A compression spring stands round two pull rods, and something has to pass its force to the nuts on those rods. The spring is 38 mm outside and 25 inside, with closed ends, and pushes with up to 1,910 N. The rods lie 12 mm apart, evenly about the spring's axis.

The nuts are long sleeves, 9 mm in diameter, with heads of 11.5 mm. Their sleeves reach down inside the spring, and their heads bear on top of your part. Fitters turn them to wind the spring up or let it down, a little on one and then on the other, so the spring must stay centred meanwhile. In service the whole stack swings and jerks with each of 2,000 strokes. 300 a year.

The part is a round cap between spring and nuts. Its disc is 38 mm across, as wide as the spring, so the end coil bears on its full width. Below it a spigot, 24.5 mm in diameter and 4 long, enters the 25 mm spring and keeps it centred while the nuts are turned and when the stack jerks.

Two holes of 9.2 mm, 12 apart, let the sleeves through with 0.2 to spare. That play also lets the cap tilt slightly when one nut is ahead of the other.

The disc is 4 mm thick. It is weakest along the line through both holes, where the spigot helps to stiffen it. Half the spring's force, 955 N, acts there about 6.7 mm outside the nuts' support; over a section modulus of 86 mm³ that is some 75 MPa. Mild steel bears this easily. The cap is turned, drilled and zinc-plated.

The model, in CadQuery:

```python
"""Spring cap."""

import cadquery as cq

POWER_SPRING = {"wire": 6.5, "outer": 38, "active_coils": 13, "free_length": 159, "fitted_length": 146}  # pushes with 1910 N at most
SPRING_ROD_PITCH = 12
CAP_T = 4
CAP_SPIGOT = (24.5, 4)
CAP_HOLE = 9.2

cap = (
    cq.Workplane("XY")
    .circle(POWER_SPRING["outer"] / 2)
    .extrude(CAP_T)
    .faces("<Z")
    .workplane()
    .circle(CAP_SPIGOT[0] / 2)
    .extrude(CAP_SPIGOT[1])
    .faces(">Z")
    .workplane()
    .pushPoints([(-SPRING_ROD_PITCH / 2, 0), (SPRING_ROD_PITCH / 2, 0)])
    .hole(CAP_HOLE)
)

result = cap
```
